On top of a robot's vertical arm, a tube of 56 × 28 mm, sits a piece that holds the lift belt's upper end and stops the arm at the bottom of its stroke. From the arm's middle, the arm has M4 threads at x ±24.5, y ±7. Two M5 screws at x ±10.5, y 20.1 pull the belt up with as much as 1.1 kN. A rubber buffer, 18 mm across with an M6 stud, hangs at x −64, y 0 and lands on a fixed post. Should the belt break, 8.2 kg falls up to 0.8 m; the arm must then stay captive, though this piece may be scrapped. 300 a year, indoors.

The broken belt decides the material. The fall brings 8.2 × 9.81 × 0.8 = 64 J, which a stiff, brittle piece would turn into a blow that tears the screws out. S355 yields and stretches far more than a hard aluminium before it cracks, so I let the plate bend.

It is 8 mm thick and 30 mm wide. At the screws nearest the post about 21 mm of width remain under the countersinks, which yield at 355 × 21 × 8² / 4 = 119 N m. On a lever of 39.5 mm that is 3 kN, so 64 J bend it by about 21 mm, or a little more since the countersinks weaken it. This has to be tested.

The plate reaches to x −73, so the whole buffer is backed. A lug 34 mm wide carries the belt's screws close behind the arm. The M4 heads are countersunk. The outline is laser cut, then the holes are drilled and the buffer's thread tapped.

The model, in build123d:

```python
"""Top plate."""

from typing import NamedTuple
from build123d import *

RIGHT = (1, 0, 0)
BACK = (0, 1, 0)
UP = (0, 0, 1)
DOWN = (0, 0, -1)
PITCH = {3: 0.5, 4: 0.7, 5: 0.8, 6: 1, 8: 1.25, 10: 1.5}
CLEARANCE = {3: 3.4, 4: 4.5, 5: 5.5, 6: 6.6, 8: 9, 10: 11, 12: 13.5}
COUNTERBORE = {4: 8, 5: 10, 6: 11}
DRILL_POINT = 0.3  # height of a 118 degree point, in diameters


class Bore(NamedTuple):
    """A hole from its mouth: drilled d x depth, then tapped, reamed, counterbored or countersunk."""

    at: tuple
    along: tuple
    d: float
    depth: float
    through: bool = True
    tap: float = 0
    pitch: float = 0
    ream: float = 0
    finished: float = 0
    seat_d: float = 0
    seat: float = 0
    sink: float = 0


def clear(m, at, along, depth, seat=0, sunk=False):
    return Bore(at, along, CLEARANCE[m], depth, seat_d=COUNTERBORE[m] if seat else 0, seat=seat, sink=2.24 * m if sunk else 0)


def tapped(m, at, along, depth, through=False, pitch=None):
    pitch = pitch or PITCH[m]
    return Bore(at, along, round(m - pitch, 1), depth if through else depth + 3 * pitch, through, tap=m, pitch=pitch, finished=depth)


def grid(us, vs):
    return [(u, v) for u in us for v in vs]


def both(size):
    return (-size, size)


class Guide(NamedTuple):
    w: float
    h: float
    screw: int
    hole: float
    seat_d: float
    seat: float
    block_w: float
    height: float
    body: float
    length: float
    across: float
    along: float
    thread: float


GUIDE_15 = Guide(15, 15, 4, 4.5, 7.5, 5.3, 34, 28, 39.4, 61.4, 26, 26, 6)  # ISO 12090 size 15
RAIL_SEAT = 1
BELT_BACK = 1.5
BELT_CORD = 0.61
BELT_W = 25
BUFFER_D = 18
GRIP_T = 5
CORDS = BELT_BACK - BELT_CORD
DRAW_INSET = 2


def draw_lines(width):
    return both(width / 2 - DRAW_INSET)


GUIDE_RISE = GUIDE_15.height - RAIL_SEAT
SLIDE_T = 20
Y_PLATE_T = 23
Y_FACE = SLIDE_T + Y_PLATE_T
ARM_W = 56
ARM_T = 28
ARM_R = 4
ARM_X = Y_FACE + GUIDE_RISE + ARM_W / 2
Y_BELT_Y = ARM_T / 2 + 0.5 + GRIP_T + BELT_BACK  # from the arm's middle to the belt's back
STOP_POST_X = 34
ARM_SIDE = 7
TOP_T, TOP_LUG, TOP_LUG_W = 8, 29, 34  # the top plate is steel: if the belt breaks, it bends and catches the arm
TOP_REACH = ARM_X - STOP_POST_X + BUFFER_D / 2
TOP_SCREWS = [clear(4, (x, y, TOP_T), DOWN, TOP_T, sunk=True) for x, y in grid(both((ARM_W - ARM_SIDE) / 2), both(7))]
TOP_DRAW = [clear(5, (x, Y_BELT_Y - CORDS, TOP_T), DOWN, TOP_T) for x in draw_lines(BELT_W)]
TOP_BUFFER = [tapped(6, (STOP_POST_X - ARM_X, 0, 0), UP, TOP_T, True)]
CUT = Mode.SUBTRACT


def outline(*corners):
    """A polygon; a third number rounds that corner."""
    with BuildSketch(mode=Mode.PRIVATE) as sketch:
        with BuildLine():
            Polyline(*[c[:2] for c in corners], close=True)
        make_face()
        for x, y, r in (c for c in corners if len(c) > 2 and c[2]):
            fillet(sketch.vertices().sort_by_distance((x, y, 0))[0], r)
    return sketch.sketch


def prism(sketch, axis, start, end, mode=Mode.ADD):
    """Extrudes a sketch along x (drawn in y, z), y (drawn in x, z) or z."""
    plane, way = {"x": (Plane.YZ.offset(start), RIGHT), "y": (Plane.XZ.offset(-start), BACK), "z": (Plane.XY.offset(start), UP)}[axis]
    extrude(plane * sketch, end - start, dir=way, mode=mode)


def drill(holes):
    tools = []
    for h in holes:
        past = 0.5 * h.through
        steps = [(h.d / 2, h.depth + past), (0, h.depth + (past or DRILL_POINT * h.d))]
        size = h.tap or h.ream
        if size:
            steps = [(size / 2, h.depth + past), steps[1]] if h.through else [(size / 2, h.finished), (h.d / 2, h.finished), *steps]
        r = steps[0][0]
        if h.seat:
            mouth = [(h.seat_d / 2, -0.5), (h.seat_d / 2, h.seat), (r, h.seat)]
        elif h.sink:
            mouth = [(h.sink / 2, -0.5), (h.sink / 2, 0), (r, h.sink / 2 - r)]
        else:
            mouth = [(r, -0.5)]
        section = Face(Wire.make_polygon([(u, 0, w) for u, w in [(0, -0.5), *mouth, *steps]]))
        tools.append(Plane(h.at, z_dir=h.along) * Solid.revolve(section, 360, Axis.Z))
    add(tools, mode=CUT)


x, y, lug = ARM_W / 2 + 1, ARM_T / 2 + 1, TOP_LUG_W / 2
with BuildPart() as plate:
    prism(outline((-TOP_REACH, -y, 6), (x, -y, ARM_R), (x, y, ARM_R), (lug, y, 7), (lug, TOP_LUG, 5), (-lug, TOP_LUG, 5), (-lug, y, 7), (-TOP_REACH, y, 6)), "z", 0, TOP_T)
    drill([*TOP_SCREWS, *TOP_DRAW, *TOP_BUFFER])

result = plate.part
```
